The swivel of a robot is driven by a servomotor through one spur pair and a reducer. Design the motor's gear. Distances run from the motor's mounting face along its shaft.
1. Shaft: 35 mm, shoulder at 6 mm, end at 55 mm, with a 10 × 8 × 32 mm key standing 3 mm proud. An end screw with a 45 mm washer clamps the gear against the shoulder.
2. Mating wheel: module 2.5, 90 teeth, 20° pressure angle, 20 mm wide, from 34 to 54 mm. Centre distance 145 mm.
3. The gear enters with the motor through an 82 mm hole.
4. Torque 62 N m at peak, reversing; up to 3,450 rpm, in grease.
5. The shop can't grind teeth.
6. Yearly need: 800.

Centre distance and module fix the tooth count: 2 × 145 / 2.5 − 90 = 26. The tip diameter is 70 mm, which passes the 82 mm hole with 6 mm all round.

The teeth are 24 mm wide and overlap the wheel by 2 mm at each end. A 54 mm hub, 26 mm long, carries them out from the shaft's shoulder. The whole gear is 50 mm long, so it ends 1 mm beyond the shaft and the washer clamps the gear, not the shaft.

At peak the tooth force is 62 / 0.0325 = 1,910 N. With a form factor of 0.35, root stress is 1,910 / (20 × 2.5 × 0.35) = 109 MPa. Contact pressure on the flanks is 190 × 2.5 × √(1,910 / (20 × 65) × 116 / 90) = 650 MPa, and 42CrMo4 tempered to 30 HRC endures about 750 MPa there. It bears both without hardened teeth, so they are finish-hobbed after turning and need no grinding. The bore is ground. The keyway is a tight fit because the drive reverses, and about 8 mm of metal remains between its corners and the tooth roots.

CAD program (FreeCAD, mm):

```python
"""S pinion, the gear on the swivel's motor. z = 0 lies at the shaft's shoulder, 6 mm from the motor's mounting face, and z runs toward the shaft's end."""

import math

import FreeCAD as App
import Part
from FreeCAD import Vector

Z = Vector(0, 0, 1)
LEAD_IN = 0.5
KEY_WIDE, KEY_HIGH, KEY_SUNK = 10, 8, 5  # DIN 6885 A
KEY_TIGHT = 0.02  # seat and keyway are both P9, as the drives reverse
SHAFT = 35
BACKLASH = 0.04  # by which each tooth is thinned

module, teeth = 2.5, 26
before, wide = 26, 24  # lengths of the hub and of the toothed rim
long = before + wide


def polar(r, degrees):
    return Vector(r * math.cos(math.radians(degrees)), r * math.sin(math.radians(degrees)), 0)


def line(a, b):
    return Part.LineSegment(a, b).toShape()


def turned():
    """The blank with its bore, and a lead-in on each edge that stands out."""
    hub = round(1.5 * SHAFT / 2 + 1)
    tip = module * (teeth + 2) / 2
    bore = SHAFT / 2
    points = [
        (hub - LEAD_IN, 0),
        (hub, LEAD_IN),
        (hub, before),
        (tip - LEAD_IN, before),
        (tip, before + LEAD_IN),
        (tip, long - LEAD_IN),
        (tip - LEAD_IN, long),
        (bore + LEAD_IN, long),
        (bore, long - LEAD_IN),
        (bore, LEAD_IN),
        (bore + LEAD_IN, 0),
    ]
    profile = Part.makePolygon([Vector(r, 0, z) for r, z in points + points[:1]])
    return Part.Face(profile).revolve(Vector(0, 0, 0), Z, 360)


def flank(radius):
    """Half the angle that an involute tooth of 20 degrees takes at that radius."""
    pitch = module * teeth / 2
    base = pitch * math.cos(math.radians(20))

    def involute(r):
        a = math.acos(min(1, base / r))
        return math.tan(a) - a

    return (math.pi * module / 2 - BACKLASH) / (2 * pitch) + involute(pitch) - involute(radius)


def tooth_gaps(z0, z1):
    radii = [module * (teeth / 2 + share) for share in (-1.25, -0.8, 0.1, 1.1)]
    side = [polar(r, 180 / teeth - math.degrees(flank(r))) for r in radii]
    other = [Vector(p.x, -p.y, 0) for p in side]
    end = Vector(radii[3] + 1, 0, 0)
    gap = Part.Wire([
        line(other[0], side[0]),
        line(side[0], side[1]),
        Part.Arc(side[1], side[2], side[3]).toShape(),
        line(side[3], end),
        line(end, other[3]),
        Part.Arc(other[3], other[2], other[1]).toShape(),
        line(other[1], other[0]),
    ])
    one = Part.Face(gap).extrude(Z * (z1 - z0))
    one.translate(Z * z0)
    return [one.rotated(Vector(0, 0, 0), Z, 360 * (n + 0.5) / teeth) for n in range(teeth)]


def keyway(z0, z1):
    """In a hub along z, on its +x side."""
    top = SHAFT / 2 + KEY_HIGH - KEY_SUNK + 0.3
    width = KEY_WIDE - KEY_TIGHT
    return Part.makeBox(top, width, z1 - z0, Vector(0, -width / 2, z0))


# Half a tooth's turn puts the seams of the blank in a tooth gap and in the keyway
blank = turned().rotated(Vector(0, 0, 0), Z, 180 / teeth)
gear = blank.cut(tooth_gaps(before, long))
gear = gear.cut(keyway(0, long))

result = gear
Part.show(result)
```
